A robot's sprocket shaft needs a carrier where it leaves the hull. Datum: the hull wall's outer face on the shaft's axis, outward positive.

- The wall is 2 mm thick with a 62.3 mm hole. A ring behind it has a 62 mm bore. Four M8 screws on an 85 mm circle at 45° pass through all, with bonded sealing washers under their heads.
- Two 25 × 52 × 15 mm bearings have centres at 0.5 and 38.5 mm. Spacers 23 mm long keep them apart. A 32 × 52 × 7 mm shaft seal sits at 49 to 56 mm.
- A clamp, 12 mm wide with a 66.05 mm bore, grips from 45 to 57 mm.
- Room: a reducer ends at −19 mm and a turning hub starts at 59 mm.
- The sprocket pulls with 2.24 kN at 90 mm.
- No water may enter the hull between this part and the wall. Mud outside.
- 200 a year.

The pull at 90 mm loads the bearings with 5.3 kN outside and 3.0 kN inside, so their seats must be in line. Both are one 52 mm bore, cut in a single set-up. A lip of 45 mm stops the inner bearing and a circlip groove holds the outer one. The seal uses the same bore.

The outside is 66 mm to fit the clamp. That leaves a 7 mm wall, and 5.5 mm at the circlip groove. Under the outer bearing the pressure is 5,270 / (52 × 15) = 7 MPa, low for 6061-T6, which turns quickly from thick tube.

A 61.95 mm spigot enters the ring behind the wall and centres the housing. The 108 × 10 mm flange has a face groove outside the screws, 1.5 mm deep for a 2 mm O-ring. The ring is squeezed by a quarter while the flange itself sits on metal. The screw holes lie inside the ring, so the washers under the heads must seal them. The housing ends at 57 mm, 2 mm short of the hub.

The model, in FreeCAD:

```python
"""Bearing housing. Z points outward along the shaft; the hull wall's outer face, the brief's datum, lies at Z = 215."""

from math import cos, radians, sin
import FreeCAD as App
import Part
from FreeCAD import Vector

CLEARANCE = {3: 3.4, 4: 4.5, 5: 5.5, 6: 6.6, 8: 9, 10: 10.5, 12: 13}
TUB_HALF = 215
SHAFT_BEARING, INNER_BEARING, OUTER_BEARING = (25, 52, 15), 208, 246  # 6205
COLLAR_AT = OUTER_BEARING + SHAFT_BEARING[2]
HOUSING_GROOVE = (55, 2.15)
HOUSING_IN, HOUSING_OUT, HOUSING_D, HOUSING_PILOT, HOUSING_LIP = 203, 272, 66, 62, 45
FLANGE_AT = TUB_HALF
FLANGE_D = 108
FLANGE_T = 10
O_RING, O_RING_GROOVE = (98, 2), (2.7, 1.5)  # ISO 3601-2 face groove
REDUCER_CIRCLE = 85


def bolt_circle(diameter, start):
    return [(diameter / 2 * cos(radians(start + 90 * k)), diameter / 2 * sin(radians(start + 90 * k))) for k in range(4)]


def holes(diameter, places, depth):
    return [Part.makeCylinder(diameter / 2, depth, Vector(*place)) for place in places]


def turn_profile(profile):
    """A body of revolution about Z from (diameter, z) corners."""
    points = [Vector(diameter / 2, 0, z) for diameter, z in profile]
    face = Part.Face(Part.makePolygon(points + points[:1]))
    return face.revolve(Vector(0, 0, 0), Vector(0, 0, 1), 360)


HOUSING_FRONT = [(HOUSING_D - 2, HOUSING_OUT), (HOUSING_D, HOUSING_OUT - 1), (HOUSING_D, FLANGE_AT + FLANGE_T), (FLANGE_D - 1, FLANGE_AT + FLANGE_T),
                 (FLANGE_D, FLANGE_AT + FLANGE_T - 0.5)]
HOUSING_REAR = [(HOUSING_PILOT - 2.05, HOUSING_IN), (HOUSING_PILOT - 0.05, HOUSING_IN + 1), (HOUSING_PILOT - 0.05, FLANGE_AT), (FLANGE_D - 1, FLANGE_AT),
                (FLANGE_D, FLANGE_AT + 0.5)]
HOUSING_BORE = [(SHAFT_BEARING[1] + 1, HOUSING_OUT), (SHAFT_BEARING[1], HOUSING_OUT - 1), (SHAFT_BEARING[1], INNER_BEARING), (HOUSING_LIP, INNER_BEARING),
                (HOUSING_LIP, HOUSING_IN)]

housing = turn_profile([*HOUSING_FRONT, *reversed(HOUSING_REAR), *reversed(HOUSING_BORE)])
housing = housing.cut(Part.makeCylinder(HOUSING_GROOVE[0] / 2, HOUSING_GROOVE[1], Vector(0, 0, COLLAR_AT)))
o_ring_groove = Part.makeCylinder(O_RING[0] / 2 + O_RING_GROOVE[0], O_RING_GROOVE[1], Vector(0, 0, FLANGE_AT)).cut(
    Part.makeCylinder(O_RING[0] / 2, O_RING_GROOVE[1], Vector(0, 0, FLANGE_AT)))
housing = housing.cut(o_ring_groove)
housing = housing.cut(holes(CLEARANCE[8], [(*spot, FLANGE_AT) for spot in bolt_circle(REDUCER_CIRCLE, 45)], FLANGE_T))

result = housing.removeSplitter()
Part.show(result)
```
